Between flights a small test lander is set down on a workshop bench. It weighs 26 kg with its tank full, and this part is what touches the bench at the end of each of its four legs.

The datum is the centre of the sole, on the bench.

- The leg is a plain 12 mm round bar that leans 14 degrees from the vertical, up towards the lander's middle. Its axis crosses the vertical through the datum 25 mm up, and the bar ends 11 mm beyond that point.
- The lander may come down on one foot first: 255 N.
- The bench has a plywood top; keep the pressure under 0.2 MPa and leave no sharp edge to catch on it.
- The foot must come off the bar with a hand tool, and must not drop off when the lander hangs.
- It gets wet with steam and dilute peroxide.

Eight a year.

A plate with a boss does this, turned from 6061 bar in one piece. The plate is 66 mm across, and a 6 mm radius round the sole leaves a flat of 54 mm. With the whole lander on it, that is 255 N / 2,290 mm2 = 0.11 MPa.

The boss is 26 mm across and 34 mm high. The leaning bar needs a leaning socket, which the lathe can't make, so it is bored 12.1 mm on an angle plate set to 14 degrees. The bar sits about 20 mm deep on its axis, and some 13 mm of metal stays below its end. The socket's floor is flat, so the load goes straight from the bar's end into the plate.

An M4 screw enters the boss from the inner side, 25 mm up, and bears on the bar. It carries only the foot's own weight when the lander hangs. A 4 mm radius joins boss and plate. The piece is anodised against the wet.

The part in FreeCAD (millimetres):

```python
"""Foot."""

import math

import FreeCAD as App
import Part
from FreeCAD import Vector

UP = Vector(0, 0, 1)
DOWN = Vector(0, 0, -1)
EAST = Vector(1, 0, 0)
M4_D = 4
M4_CORE = 3.3

LEG_ANGLE = 14
FOOT_D = 66
FOOT_T = 12
FOOT_BOSS = 26
FOOT_H = 34
SHIN_D = 12
FOOT_AXIS_Z = 25
FOOT_SOCKET = 11
FIT = 0.1


def outline(corners):
    """A face through corners (x, z), or (x, z, radius) where the corner is rounded."""
    points = [Vector(c[0], 0, c[1]) for c in corners]
    edges = []
    ends = []
    for i, corner in enumerate(corners):
        p = points[i]
        if len(corner) == 2:
            ends.append((p, p, None))
            continue
        radius = corner[2]
        back = (points[i - 1] - p).normalize()
        ahead = (points[(i + 1) % len(points)] - p).normalize()
        half = back.getAngle(ahead) / 2
        start = p + back * (radius / math.tan(half))
        end = p + ahead * (radius / math.tan(half))
        middle = p + (back + ahead).normalize() * (radius / math.sin(half) - radius)
        ends.append((start, end, Part.Arc(start, middle, end).toShape()))
    for i, (start, end, arc) in enumerate(ends):
        if arc:
            edges.append(arc)
        edges.append(Part.LineSegment(end, ends[(i + 1) % len(ends)][0]).toShape())
    return Part.Face(Part.Wire(edges))


FOOT = [
    (FOOT_D / 2, 0, 6),
    (FOOT_D / 2, FOOT_T - 1.5, 4),
    (FOOT_BOSS / 2, FOOT_T + 1, 4),
    (FOOT_BOSS / 2, FOOT_H - 1),
    (FOOT_BOSS / 2 - 1, FOOT_H),
    (0, FOOT_H),
    (0, 0),
]
FOOT_AXIS = App.Placement(Vector(0, 0, FOOT_AXIS_Z), App.Rotation(Vector(0, 1, 0), -LEG_ANGLE))

piece = outline(FOOT).revolve(Vector(0, 0, 0), UP, 360)

# Flat-bottomed socket for the shin, leaning with the leg
socket = Part.makeCylinder(
    (SHIN_D + FIT) / 2,
    12 + FOOT_SOCKET,
    FOOT_AXIS.multVec(Vector(0, 0, 12)),
    FOOT_AXIS.Rotation.multVec(DOWN),
)
piece = piece.cut(socket)

# M4 tapped hole from the side of the boss into the socket
at = Vector(-FOOT_BOSS / 2, 0, FOOT_AXIS_Z)
thread = Part.makeCylinder(M4_D / 2, 9, at, EAST)
core = Part.makeCylinder(M4_CORE / 2, 12, at, EAST)
tip = Part.makeCone(M4_CORE / 2, 0, M4_CORE / 2 / math.tan(math.radians(59)), at + EAST * 12, EAST)
for tool in (thread, core, tip):
    piece = piece.cut(tool)

result = piece
Part.show(result)
```
